A dark, glossy panel frames the touch screen at the back of a guide robot and runs over its top to the ridge. Visitors lean on it and knock it. Distances run down from the line where the curved top meets the flat.

- It lies in a bed in the painted rear cover, 189 mm wide. The flat leans 12 degrees and is 400 long, with a rounded lower end: over the last 100 the sides curve in at a radius of 900, the corners have 38 and the end 400. Above the flat the outer face has a radius of 80, then 170 up to the ridge, where the front panel follows across a gap of 0.8.
- Screen glass: 168 x 280, middle at 206. It is fixed to the mast, not to the cover, and the cover's size varies more along its height.
- Two push buttons with 16 mm threads, 30 apart, at 26.
- Two M4 screws to the mast, 90 apart, at 26; the cover may sit up to 2 high or low.
- A stop-button well of 81 x 46, corners 8, 79.5 behind the ridge, seen from above.
- 20 a year.

Knocks and gloss suggest tinted polycarbonate, 2 mm thick. The surface is a flat and two arcs that bend one way only, so the sheet forms easily over a simple tool, which is all that 20 a year pay for. Openings and outline are routed afterwards.

The panel is 188 mm wide, which leaves 0.5 mm to the bed on each side. The screen's opening is 170.4 x 285 mm: 1.2 mm of play across the glass and 2.5 mm along it, since the cover varies more that way. That leaves strips of 8.8 mm beside the screen, and only 7.7 mm at its lower corners, where the panel's sides already curve in, so the bed must back them.

The screw holes are upright slots, 4.5 x 8.5 mm, for the same scatter. The buttons move with the panel, so they get 16.2 mm holes, round as seen level from behind.

All these openings in the flat are cut level, 12 degrees off square to the sheet. That takes 0.2 mm off the play above and below the glass; the 2.3 mm left still covers the 2 mm that the cover may sit high or low.

Round the stop well the opening has 1.5 mm of play. It is cut straight down, so that the well lifts out from above.

The part in FreeCAD (millimetres):

```python
"""Rear panel, built facing the front (-y); it is turned half round the z axis to its place at the back.

The origin is on the floor under the ridge, and z points up. The brow, where the curved top meets the flat, is at y = -120.5, z = 1126.1.
"""

import math
import FreeCAD as App
import Part
from FreeCAD import Vector

HEIGHT = 1200
BASE_HALF = 270
SEAM_GAP = 0.8
PANEL_HALF = 94
PANEL_T = 2
TOP_R, TOP_ANGLE, BROW_R = 170, 28, 80
REAR = (12, 400, (100, 900, 400, 38))
SCREEN_S = 206
SCREEN_GLASS = (168, 280)
SCREEN_PLAY = (1.2, 2.5)  # round the glass, across and along: the shell is formed, and grows more than the mast
BUTTON_S, BUTTON_X, BUTTON_HOLE, REAR_SCREW_X = 26, 15, 16.2, 45  # reset and power button over the screen, between the rear shell's two screws
SLOT_PLAY = 2  # to each side in the slots that take the covers' screws
STOP_Y = 82
STOP_PLATE = (76, 36, 3)
WELL = (81, 46, 8)
WELL_WALL = 2
WELL_GAP = 1.5


def sin(a):
    return math.sin(math.radians(a))


def cos(a):
    return math.cos(math.radians(a))


def quarter(half_x, half_y, side, front, corner):
    """A crowned quarter outline from the middle of the front to the middle of the side: three arcs (centre, radius, from, to)."""
    p, q = Vector(0, front - half_y, 0), Vector(half_x - side, 0, 0)
    span = (q - p).Length
    way = (q - p) * (1 / span)
    along = ((front - corner) ** 2 - (side - corner) ** 2 + span**2) / (2 * span)
    c = p + way * along + Vector(-way.y, way.x, 0) * math.sqrt((front - corner) ** 2 - along**2)
    first, second = (math.degrees(math.atan2(c.x - v.x, v.y - c.y)) for v in (p, q))
    return [(p, front, 0, first), (c, corner, first, second), (q, side, second, 90)]


def on_arc(centre, radius, angle):
    return centre + Vector(sin(angle), -cos(angle), 0) * radius


def crowned(plan):
    """The half toward -y of a crowned outline round the origin, from -x to +x: three points for each arc."""
    (p, front, _, first), *rest = quarter(*plan)
    right = [[on_arc(centre, radius, t) for t in (a, (a + b) / 2, b)] for centre, radius, a, b in rest]
    left = [[Vector(-v.x, v.y, 0) for v in reversed(arc)] for arc in reversed(right)]
    return left + [[on_arc(p, front, a) for a in (-first, 0, first)]] + right


TOP_CENTRE = Vector(0, 0, HEIGHT - TOP_R)
BROW_CENTRE = TOP_CENTRE + Vector(0, -sin(TOP_ANGLE), cos(TOP_ANGLE)) * (TOP_R - BROW_R)


def crown_point(angle, depth=0.0):
    """A point on the panel's curved top, so many degrees forward of the ridge."""
    centre, radius = (TOP_CENTRE, TOP_R) if angle <= TOP_ANGLE else (BROW_CENTRE, BROW_R)
    return centre + Vector(0, -sin(angle), cos(angle)) * (radius - depth)


def flat_point(down=0.0, depth=0.0):
    """A point on the panel's flat, so far down from the brow."""
    brow = 90 - REAR[0]
    return crown_point(brow, depth) - Vector(0, cos(brow), sin(brow)) * down


def rounded(w, h, r, deep):
    """A cutter up from the XY plane: a rounded rectangle, a circle or a slot along y."""
    if 2 * r < min(w, h):
        box = Part.makeBox(w, h, deep, Vector(-w / 2, -h / 2, 0))
        return box.makeFillet(r, [e for e in box.Edges if e.BoundBox.ZLength > deep / 2])
    if w == h:
        return Part.makeCylinder(r, deep)
    y = h / 2 - r
    slot = Part.Wire([
        Part.Arc(Vector(r, y, 0), Vector(0, y + r, 0), Vector(-r, y, 0)).toShape(),
        Part.LineSegment(Vector(-r, y, 0), Vector(-r, -y, 0)).toShape(),
        Part.Arc(Vector(-r, -y, 0), Vector(0, -y - r, 0), Vector(r, -y, 0)).toShape(),
        Part.LineSegment(Vector(r, -y, 0), Vector(r, y, 0)).toShape(),
    ])
    return Part.Face(slot).extrude(Vector(0, 0, deep))


WELL_Y = STOP_Y + (STOP_PLATE[1] - WELL[1]) / 2 + WELL_WALL + 0.5


def pane_form(depth, half, past):
    """All that lies so far under a pane's face, from the ridge to past its lower end."""
    brow = 90 - REAR[0]
    crown = [crown_point(angle, depth) for angle in (0, TOP_ANGLE / 2, TOP_ANGLE, (TOP_ANGLE + brow) / 2, brow)]
    end = flat_point(REAR[1] + past, depth)
    profile = Part.Wire([
        Part.Arc(*crown[:3]).toShape(),
        Part.Arc(*crown[2:]).toShape(),
        *Part.makePolygon([crown[-1], end, Vector(0, 0, end.z), crown[0]]).Edges,
    ])
    return Part.Face(profile).extrude(Vector(2 * half, 0, 0)).translated(Vector(-half, 0, 0))


def pane_holes():
    """Openings of a pane as (x, z, width, height, corner), seen from the front."""
    z = lambda down: flat_point(down, PANEL_T / 2).z
    return [
        (0, z(SCREEN_S), SCREEN_GLASS[0] + 2 * SCREEN_PLAY[0], (SCREEN_GLASS[1] + 2 * SCREEN_PLAY[1]) * cos(REAR[0]), 4.5),
        *[(sx * BUTTON_X, z(BUTTON_S), BUTTON_HOLE, BUTTON_HOLE, BUTTON_HOLE / 2) for sx in (1, -1)],
        *[(sx * REAR_SCREW_X, z(BUTTON_S), 4.5, 4.5 + 2 * SLOT_PLAY, 4.5 / 2) for sx in (1, -1)],
    ]


def crown_cutter():
    """The opening for the stop well."""
    size = WELL[0] + 2 * WELL_GAP, WELL[1] + 2 * WELL_GAP, WELL[2] + WELL_GAP
    return rounded(*size, 2 * BROW_R).translated(Vector(0, -WELL_Y, HEIGHT - BROW_R))


def pane_end():
    """The arcs of the pane's lower end, seen from the front: it is cut level, with the edge of its back face on the flat's outline."""
    _, length, (taper, *radii) = REAR
    place = flat_point(length - taper, PANEL_T)
    seen = lambda v: Vector(v.x, -SEAM_GAP / 2, place.z + v.y * cos(REAR[0]))
    return [[seen(v) for v in arc] for arc in crowned((PANEL_HALF, taper, *radii))]


def pane_outline():
    end = pane_end()
    a, b = end[0][0], end[-1][-1]
    top = Part.makePolygon([b, Vector(b.x, b.y, HEIGHT + 1), Vector(a.x, a.y, HEIGHT + 1), a])
    return Part.Face(Part.Wire([Part.Arc(*arc).toShape() for arc in end] + top.Edges))


part = pane_form(0, PANEL_HALF + 1, 4).cut(pane_form(PANEL_T, PANEL_HALF + 2, 6))
part = part.common(pane_outline().extrude(Vector(0, -BASE_HALF, 0)))
for x, z, w, h, r in pane_holes():
    place = App.Placement(Vector(x, 0, z), App.Rotation(Vector(1, 0, 0), 90))
    part = part.cut(rounded(w, h, r, BASE_HALF).transformed(place.toMatrix()))
part = part.cut(crown_cutter())

result = part
Part.show(result)
```
